Body of a small motorised slide that carries every other piece. In mm: x from the tip face toward the motor, y from the screw axis (at z 4.1), z from the underside.

- Host: M1.6 screws at x 2.9 and 36.9, 1.5 pegs at x 5.9 and 33.9, all at y -18.9 and 7.6, on bosses at z 5.
- Screw: 2.7, put in from the tip; ball bearing 4 x 1.2, flange 5 x 0.4, from x 0.3, its flange clamped by the 2.8 heads of two M1.2 x 2 thread-forming screws at y 2.8, z 5.6 and y -2.8, z 2.6; knurled bush 3.44 x 1.8, pressed in, ending at x 39.45.
- Rod: 2.5, at y -7.8, x 0.3 to 40.9; stop washers 4.4 x 0.3 against faces at x 2 and 38.
- Gears: 4.3 discs from x 39.45; nylon planets, module 0.12, orbit radius 1.5, x 42.3 to 46.2, need a fixed 38-tooth ring.
- Spacer disc 5.23 x 0.8, pressed in, then the motor plate at x 47, M1.4 screws at y ±7.5, 0.9 holes for pegs at y ±3.1.
- Slider sweeps x 2.3 to 36.7, y -13 to 3.2, z 1.9 to 8; only its 4.5 hub round the rod reaches on to x 37.7. Its tip side is cut back 0.4 round a 3.8 nut boss, to clear the bearing block; notches 2.6 wide and 0.6 deep, up to z 2.35, clear the lips that keep the stop washers in place.
- 20 N push along x; greased, 5 to 35 °C.
- 200,000 a year.

One moulding holds the screw, rod and gears in line, with no joints between them. Unfilled acetal suits it because the ring's teeth are part of it and must run against the planets with little wear.

The tray opens upward with 1° of draft. A slide at each end forms the bores along x. The motor-end slide makes the bush seat, ring and spacer seat together, so they share an axis. About 0.9 mm of wall stands round the ring. Pockets 6 mm deep in the wings keep that wall even, so the ring stays round as it shrinks.

The long walls are 0.9 mm and the floor 1.2 mm, stiffened by a 0.4 mm high rib grid. The ears are 1 mm thick, each with a rib under its inner edge and 0.5 mm fillets at the wall.

Six crush ribs centre the bearing. The rod slips through a 2.52 mm hole at the tip and is pressed into 2.42 mm over its last 2.9 mm only, so it goes in easily yet stays put.

The model, in CadQuery:

```python
"""Frame."""

import math
import cadquery as cq

AXIS_Z = 4.1
ROD_Y = -7.8
DRAFT = 1
SLIDE_DRAFT = 0.6  # along the mould's slides
LEAD_IN = 0.3
FINE_LEAD_IN = 0.1  # where a wall or a guide has no room for more
END_PLAY = 0.05
TRAY_L = 39.8
TRAY_H = 7.2
TRAY_Y = (-16.5, 5.2)
TRAY_R = 1.0
ROOM_X = (1.2, 38.8)
ROOM_Y = (-15.6, 4.3)
ROOM_R = 0.5
FLOOR_T = 1.2
ROOT_R = 0.5  # half a wall, where ears and floor meet the long walls
RECESS_X, RECESS_Y = 0.3, -4.9  # the tip wall is set back under the bearing screws
MOTOR_WALL_Y, MOTOR_WALL_Z = (-11.0, 9.4), 1.4
RIB_TOP, RIB_W = 1.6, 0.6
RIB_X = (ROOM_X[0], 3.8, 6.8, 10.2, 14.1, 18.1, 22.1, 26.1, 30.0, 34.0)
POCKET_ROWS = ((-10.5, -8.2), (-7.6, -4.8), (-4.2, -1.4), (1.4, ROOM_Y[1]))
POCKET_R = 0.5
GRID_Y = -11.1
TROUGH_R = 2.7
FLOOR_PAD_AT, FLOOR_PAD_D = (RIB_X[1], -4.5), 1.7
TIP_WINDOW = (1.4, 12.9, -14.8, GRID_Y)  # from x, to x, from y, to y
MOTOR_WINDOW = (30.3, 38.6, -11.7, -4.8)
STRIP_POCKET, STRIP_POCKET_DEPTH = (33.5, 36.3, -14.3, -11.0), 0.3
SPRUE_X, SPRUE_WELL_D, SPRUE_SUNK = 37.6, 2.2, 0.3  # the stub of the sprue lies sunk in the underside
EAR_Y = (-21.2, 9.7)
EAR_L, EAR_TOP, EAR_T = 9.3, 6.0, 1.0
EAR_RIB_W, EAR_RIB_H, EAR_R = 0.9, 2.4, 0.3
EAR_HOLE_D = 1.7  # clears an M1.6 screw of the host
EAR_HOLE_X = (2.9, 5.9, 33.9, 36.9)
EAR_HOLE_Y = (-18.9, 7.6)
MARK_DEPTH = 0.05
MARKS = [(x, y, EAR_TOP, 1.4) for x in (8.1, 31.7) for y in (-17.9, 6.5)] + [
    (1.6, 4.0, TRAY_H, 1.3), (39.0, 5.0, TRAY_H, 1.1), (20.1, -13.7, FLOOR_T, 2.0), (37.5, -13.7, FLOOR_T, 1.6),
    (*FLOOR_PAD_AT, RIB_TOP, 1.3)]
BEARING_D = 4.0
BEARING_W = 1.2
BEARING_FLANGE_D, BEARING_FLANGE_T = 5.0, 0.4
SEAT_PLAY, SEAT_SQUEEZE = 0.1, 0.04  # the seat clears the ring, and is shallower than the flange that the screw heads clamp
SEAT_RIBS, SEAT_RIB_D, SEAT_GRIP = 6, 0.6, 0.08  # crush ribs centre the ring and keep it from creeping
FLANGE_SEAT_X = RECESS_X + BEARING_FLANGE_T - SEAT_SQUEEZE
BLOCK_X, BLOCK_RIB_W, SCOOP_W = 2.5, 0.9, 4.5
TIP_BOSS_D, TIP_BOSS_X, TIP_BORE_D = 5.9, 2.2, 3.2
TIP_SCREW_AT = (2.8, 1.5)  # across and above the axis; the second screw lies opposite
TIP_SCREW_BOSS_D = 2.4
BEARING_PILOT_D = 0.95
BEARING_HOLE_D = 1.4
PLATE_PILOT_D = 1.15
ROD_D = 2.5
ROD_X = (0.3, 40.9)
ROD_PLAY, ROD_GRIP = 0.02, 0.08  # it slips through the tip wall, and is pressed into its socket only
ROD_BOSS_X, ROD_BOSS_D = (2.0, 38.0), 5.0
SOCKET_W, SOCKET_H, SOCKET_X = 3.7, 5.0, 41.9
COLLAR_D, COLLAR_T = 4.4, 0.3
SADDLE_T, SADDLE_DROP = 0.2, 0.8  # a ledge on each boss holds its collar on the axis while the rod goes in
KEEPER_W = 2.0
KEEPER_T = 0.4
KEEPER_H = 0.3
KEEPER_TOP = KEEPER_H - COLLAR_D / 2
CASE_X = 47.0
BARREL_D = 6.8
WING_W, WING_T, WING_R = 18.2, 3.6, 0.8
NOSE_D, NOSE_X, NOSE_BORE = 5.0, 37.0, 2.9
PLATE_SCREW_Y = 7.5
PILOT_DEPTH = 4.2
PEG_Y = 3.1
PEG_D = 0.7
PEG_H = 0.5
WING_POCKET_Y, WING_POCKET, WING_POCKET_DEPTH = 4.75, (2.5, 1.8), 6.0  # leave an even wall round the ring, which keeps it round
MODULE = 0.12
RING = (38, 0.8, 2.26, 2.52)
RING_TEETH = RING[0]
THINNING = 0.016  # of every tooth; with 0.04 at the tips, each mesh has 0.035 of radial room
FACE_W = 1.2
TOOTH_LEAD_IN = 0.2
PAD_H = 0.5
PLANET_W = FACE_W + PAD_H
CARRIER_T = 0.8
OUTPUT_T = 2.0
GEAR_BORE = 4.5
WASHER_T = 0.3
BUSH_D = 3.4
BUSH_L = 1.8
SPACER_D = 5.2
SPACER_T = 0.8
SPACER_X = CASE_X - SPACER_T
STAGE_1_X = SPACER_X - END_PLAY - PLANET_W
CARRIER_X = STAGE_1_X - END_PLAY - CARRIER_T
STAGE_2_X = CARRIER_X - END_PLAY - PLANET_W
OUTPUT_X = STAGE_2_X - END_PLAY - OUTPUT_T
GEAR_FLOOR_X = OUTPUT_X - END_PLAY - WASHER_T
RING_X = STAGE_2_X
NUT_BOSS_D, NUT_BOSS_GAP = 3.8, 0.1


def at_height(z):
    """A level workplane at z."""
    return cq.Workplane("XY", origin=(0, 0, z))


def across(x):
    """A workplane across the screw at x, with its origin on the axis."""
    return cq.Workplane("YZ", origin=(x, 0, AXIS_Z))


def from_tip(x):
    """The same seen from the tip end: holes run towards the motor, and local x is the product's -y."""
    return cq.Workplane(cq.Plane(origin=(x, 0, AXIS_Z), xDir=(0, -1, 0), normal=(-1, 0, 0)))


def near(x, y):
    return cq.selectors.NearestToPointSelector((x, y, 0))


def patch(x0, x1, y0, y1, radius=0):
    """A rectangle between limits."""
    face = cq.Sketch().push([((x0 + x1) / 2, (y0 + y1) / 2)]).rect(x1 - x0, y1 - y0).reset()
    if radius:
        face = face.vertices().fillet(radius).reset()
    return face


def slope(angle):
    return math.tan(math.radians(angle))


def polar(radius, angle):
    return radius * math.cos(angle), radius * math.sin(angle)


def involute(plane, teeth, shift, inner, outer, thinning=THINNING, turn=0):
    """A 20 degree involute outline between two radii outside the base circle, with a tooth at the angle turn."""
    pressure = math.radians(20)
    pitch_r = MODULE * teeth / 2
    base_r = pitch_r * math.cos(pressure)
    thickness = MODULE * (math.pi / 2 + 2 * shift * math.tan(pressure)) - thinning

    def half(radius):
        angle = math.acos(min(base_r / radius, 1))
        return thickness / (2 * pitch_r) + math.tan(pressure) - pressure - math.tan(angle) + angle

    middle = (inner + outer) / 2
    step = 2 * math.pi / teeth
    outline = plane.moveTo(*polar(inner, math.radians(turn) - half(inner)))
    for k in range(teeth):
        at = math.radians(turn) + k * step
        outline = (
            outline
            .threePointArc(polar(middle, at - half(middle)), polar(outer, at - half(outer)))
            .threePointArc(polar(outer, at), polar(outer, at + half(outer)))
            .threePointArc(polar(middle, at + half(middle)), polar(inner, at + half(inner)))
            .threePointArc(polar(inner, at + step / 2), polar(inner, at + step - half(inner)))
        )
    return outline.close()


def standing_boss(x0, x1, y, z, d):
    """A round boss about an axis along x, carried down through the floor."""
    return (
        across(x0)
        .moveTo(y - d / 2, -AXIS_Z)
        .lineTo(y + d / 2, -AXIS_Z)
        .lineTo(y + d / 2, z)
        .threePointArc((y, z + d / 2), (y - d / 2, z))
        .close()
        .extrude(x1 - x0)
    )


def under_rod(width, top):
    """A post under the rod, seen along it."""
    return patch(ROD_Y - width / 2, ROD_Y + width / 2, -AXIS_Z, top)


def bearing_seat():
    """The room for the bearing's ring, between its crush ribs."""
    depth = BEARING_W + END_PLAY
    ribs = (
        across(RECESS_X)
        .polarArray((BEARING_D - SEAT_GRIP + SEAT_RIB_D) / 2, 0, 360, SEAT_RIBS)
        .circle(SEAT_RIB_D / 2)
        .extrude(depth)
    )
    return across(RECESS_X).circle((BEARING_D + SEAT_PLAY) / 2).extrude(depth).cut(ribs)


def tray_outline(inset=0):
    y0, y1 = TRAY_Y[0] + inset, TRAY_Y[1] - inset
    return (
        cq.Sketch()
        .polygon([(0, y0), (TRAY_L, y0), (TRAY_L, y1), (RECESS_X, y1), (RECESS_X, RECESS_Y), (0, RECESS_Y), (0, y0)])
        .vertices("<Y or (>Y and (not >X))")
        .fillet(TRAY_R)
        .reset()
    )


def room_outline(inset=0):
    """The inside of the tray, round the bearing block and its rib."""
    x0, x1 = ROOM_X[0] + inset, ROOM_X[1] - inset
    y0, y1 = ROOM_Y[0] + inset, ROOM_Y[1] - inset
    block = BLOCK_X + inset
    scoop = SCOOP_W / 2 - inset
    rib = -SCOOP_W / 2 - BLOCK_RIB_W - inset
    return (
        cq.Sketch()
        .polygon([(x0, y0), (x1, y0), (x1, y1), (block, y1), (block, scoop), (x0, scoop),
                  (x0, -scoop), (block, -scoop), (block, rib), (x0, rib), (x0, y0)])
        .vertices("<Y or >X")
        .fillet(ROOM_R - inset)
        .reset()
    )


def rib_grid():
    height = RIB_TOP - FLOOR_T
    pockets = [patch(x0 + RIB_W / 2, x1 - RIB_W / 2, y0, y1, POCKET_R) for x0, x1 in zip(RIB_X, RIB_X[1:]) for y0, y1 in POCKET_ROWS
               if x1 < MOTOR_WINDOW[0] or y0 > MOTOR_WINDOW[3]]
    return (
        at_height(FLOOR_T).placeSketch(patch(*ROOM_X, GRID_Y, ROOM_Y[1] + RIB_W)).extrude(height)
        .cut(at_height(FLOOR_T).placeSketch(*pockets).extrude(height))
        .union(at_height(FLOOR_T).pushPoints([FLOOR_PAD_AT]).circle(FLOOR_PAD_D / 2).extrude(height))
    )


def tip_screws():
    return [(side * TIP_SCREW_AT[0], side * TIP_SCREW_AT[1]) for side in (1, -1)]


def tray_block():
    """The tray before it is hollowed, widest at the top of the ears."""
    return (
        at_height(0)
        .placeSketch(tray_outline(EAR_TOP * slope(DRAFT)), tray_outline().moved(cq.Location((0, 0, EAR_TOP))))
        .loft(ruled=True)
        .union(at_height(EAR_TOP).placeSketch(tray_outline()).extrude(TRAY_H - EAR_TOP))
    )


def ear_shelf():
    """A shelf round the tray, filleted into its wall above and below; the ears are cut from it."""
    shelf = tray_block().union(
        at_height(EAR_TOP - EAR_T).placeSketch(patch(-EAR_L, TRAY_L + EAR_L, *EAR_Y)).extrude(EAR_T))
    levels = sorted(shelf.faces("|Z").vals(), key=lambda face: face.Center().z)[1:-1]
    return shelf.newObject([root for level in levels for root in level.innerWires()[0].Edges()]).fillet(ROOT_R)


def floor_coves():
    """The fillets between the floor and both long walls."""
    floor, rim, lean = FLOOR_T - AXIS_Z, TRAY_H - AXIS_Z, (TRAY_H - FLOOR_T) * slope(DRAFT)
    length = ROOM_X[1] - ROOM_X[0]
    room = (
        cq.Sketch()
        .polygon([(ROOM_Y[0] + lean, floor), (ROOM_Y[1] - lean, floor), (ROOM_Y[1], rim), (ROOM_Y[0], rim),
                  (ROOM_Y[0] + lean, floor)])
        .vertices("<Y")
        .fillet(ROOT_R)
        .reset()
    )
    return (
        across(ROOM_X[0]).placeSketch(patch(*ROOM_Y, floor, floor + 2 * ROOT_R)).extrude(length)
        .cut(across(ROOM_X[0]).placeSketch(room).extrude(length))
    )


shelf = ear_shelf()
frame = tray_block()
# The motor wall runs on past the tray to carry the wing
frame = frame.union(
    at_height(MOTOR_WALL_Z).placeSketch(patch(ROOM_X[1], TRAY_L, *MOTOR_WALL_Y)).extrude(TRAY_H - MOTOR_WALL_Z))

# Ears, each with a rib under its inner edge
for edge, wall, ends in zip(EAR_Y, ROOM_Y, ((0, TRAY_L), (RECESS_X, ROOM_X[1]))):
    span = sorted((edge, wall))
    for end, inner in zip(ends, (EAR_L, TRAY_L - EAR_L)):
        ear = patch(*sorted((end, inner)), *span)
        if end != ROOM_X[1]:
            ear = ear.vertices(near(end, edge)).fillet(TRAY_R).reset()
        ear = ear.vertices(near(inner, edge)).fillet(EAR_R).reset()
        frame = frame.union(at_height(0).placeSketch(ear).extrude(TRAY_H).intersect(shelf))
        rib = patch(*sorted((inner, inner + math.copysign(EAR_RIB_W, end - inner))), *span)
        rib = rib.vertices(near(inner, edge)).fillet(EAR_R).reset()
        frame = frame.union(at_height(EAR_TOP - EAR_RIB_H).placeSketch(rib).extrude(EAR_RIB_H - EAR_T))
frame = (
    frame.copyWorkplane(at_height(EAR_TOP))
    .pushPoints([(x, y) for x in EAR_HOLE_X for y in EAR_HOLE_Y])
    .hole(EAR_HOLE_D, EAR_T)
)
room = (
    at_height(0)
    .placeSketch(room_outline((TRAY_H - FLOOR_T) * slope(DRAFT)).moved(cq.Location((0, 0, FLOOR_T))),
                 room_outline().moved(cq.Location((0, 0, TRAY_H))))
    .loft(ruled=True)
)
frame = frame.cut(room).union(floor_coves())

# Floor: a grid of ribs, a trough under the screw, a smooth strip along the rod side and two windows
frame = frame.union(rib_grid())
frame = frame.cut(across(RIB_X[1]).circle(TROUGH_R).extrude(NOSE_X - RIB_X[1]))
for window in (TIP_WINDOW, MOTOR_WINDOW):
    frame = frame.cut(at_height(0).placeSketch(patch(*window)).extrude(RIB_TOP))
frame = frame.cut(at_height(FLOOR_T).placeSketch(patch(*STRIP_POCKET, ROOM_R)).extrude(-STRIP_POCKET_DEPTH))

# Bosses inside the end walls
for y, z, d, x in ((0, 0, TIP_BOSS_D, TIP_BOSS_X), (ROD_Y, 0, ROD_BOSS_D, ROD_BOSS_X[0]),
                   *[(y, z, TIP_SCREW_BOSS_D, BLOCK_X) for y, z in tip_screws()]):
    frame = frame.union(standing_boss(ROOM_X[0], x, y, z, d))
# The upper screw's boss is flatted to let the nut pass
frame = frame.cut(
    across(TIP_BOSS_X)
    .placeSketch(patch(0, NUT_BOSS_D / 2 + NUT_BOSS_GAP, RIB_TOP - AXIS_Z, TRAY_H))
    .extrude(BLOCK_X - TIP_BOSS_X)
)
for y, d, x in ((0, NOSE_D, NOSE_X), (ROD_Y, ROD_BOSS_D, ROD_BOSS_X[1])):
    frame = frame.union(standing_boss(x, ROOM_X[1], y, 0, d))
# Each collar drops into a slot, between its boss and a lip
for x, way in zip(ROD_BOSS_X, (1, -1)):
    frame = (
        frame
        .union(across(x).placeSketch(under_rod(ROD_BOSS_D, -SADDLE_DROP)).extrude(way * SADDLE_T))
        .union(across(x).placeSketch(under_rod(KEEPER_W, KEEPER_TOP)).extrude(way * (COLLAR_T + END_PLAY + KEEPER_T)))
        .cut(across(x).pushPoints([(ROD_Y, 0)]).circle((COLLAR_D + END_PLAY) / 2).extrude(way * (COLLAR_T + END_PLAY)))
    )

# Gear case, with the socket of the rod and two pegs for the plate
flare = (CASE_X - TRAY_L) * slope(SLIDE_DRAFT)
wings = cq.Sketch().rect(WING_W + 2 * flare, WING_T + 2 * flare).vertices().fillet(WING_R + flare).reset()
case = (
    across(TRAY_L).circle(BARREL_D / 2 + flare).extrude(CASE_X - TRAY_L, taper=SLIDE_DRAFT)
    .union(across(TRAY_L).placeSketch(wings).extrude(CASE_X - TRAY_L, taper=SLIDE_DRAFT))
)
frame = (
    frame
    .union(case)
    .union(across(TRAY_L).pushPoints([(ROD_Y, 0)]).slot2D(SOCKET_H, SOCKET_W, 90).extrude(SOCKET_X - TRAY_L))
    .union(across(CASE_X).pushPoints([(-PEG_Y, 0), (PEG_Y, 0)]).circle(PEG_D / 2).extrude(PEG_H, taper=5))
)

# From the motor end: the spacer's seat, ring gear, seats of carrier and bush, screw pilots, and pockets that keep the wings thin
frame = (
    frame.copyWorkplane(across(CASE_X))
    .pushPoints([(0, 0)])
    .cskHole(SPACER_D, SPACER_D + 2 * FINE_LEAD_IN, 60, SPACER_T)
    .pushPoints([(0, 0)])
    .hole(NOSE_BORE, CASE_X - NOSE_X)
    .pushPoints([(-PLATE_SCREW_Y, 0), (PLATE_SCREW_Y, 0)])
    .cskHole(PLATE_PILOT_D, PLATE_PILOT_D + 2 * LEAD_IN, 90, PILOT_DEPTH)
)
frame = frame.cut(involute(across(RING_X), *RING, -THINNING, 180 / RING_TEETH).extrude(SPACER_X - RING_X))
frame = (
    frame.copyWorkplane(across(SPACER_X))
    .pushPoints([(0, 0)])
    .cskHole(GEAR_BORE, 2 * (RING[2] + TOOTH_LEAD_IN), 90, SPACER_X - GEAR_FLOOR_X)
)
frame = (
    frame.copyWorkplane(across(GEAR_FLOOR_X))
    .pushPoints([(0, 0)])
    .cskHole(BUSH_D, BUSH_D + 2 * LEAD_IN, 90, BUSH_L)
)
wing_pocket = cq.Sketch().rect(*WING_POCKET).vertices().fillet(ROOM_R).reset()
frame = frame.cut(
    across(CASE_X)
    .pushPoints([(-WING_POCKET_Y, 0), (WING_POCKET_Y, 0)])
    .placeSketch(wing_pocket)
    .extrude(-WING_POCKET_DEPTH, taper=DRAFT)
)

# From the tip end: the seat of the F681X bearing and its flange, screw pilots and both seats of the rod
frame = (
    frame
    .cut(across(RECESS_X).circle((BEARING_FLANGE_D + SEAT_PLAY) / 2).extrude(FLANGE_SEAT_X - RECESS_X))
    .cut(across(RECESS_X).pushPoints(tip_screws()).circle(BEARING_HOLE_D / 2).extrude(FLANGE_SEAT_X - RECESS_X))
    .cut(bearing_seat())
)
frame = (
    frame.copyWorkplane(from_tip(FLANGE_SEAT_X))
    .pushPoints([(0, 0)])
    .cskHole(TIP_BORE_D, BEARING_D + SEAT_PLAY + 2 * FINE_LEAD_IN, 60, TIP_BOSS_X - FLANGE_SEAT_X)
    .pushPoints([(-y, z) for y, z in tip_screws()])
    .cskHole(BEARING_PILOT_D, BEARING_PILOT_D + 2 * FINE_LEAD_IN, 60, BLOCK_X)
)
for x, d in ((0, ROD_D + ROD_PLAY), (ROD_BOSS_X[1], ROD_D - ROD_GRIP)):
    frame = (
        frame.copyWorkplane(from_tip(x))
        .pushPoints([(-ROD_Y, 0)])
        .cskHole(d, d + 2 * FINE_LEAD_IN, 60, ROD_X[1] - ROD_BOSS_X[1])
    )

# The sprue's well and the ejectors' marks
frame = frame.cut(at_height(0).pushPoints([(SPRUE_X, 0)]).circle(SPRUE_WELL_D / 2).extrude(SPRUE_SUNK))
for x, y, z, d in MARKS:
    frame = frame.cut(at_height(z).pushPoints([(x, y)]).circle(d / 2).extrude(MARK_DEPTH, both=True))

result = frame
```
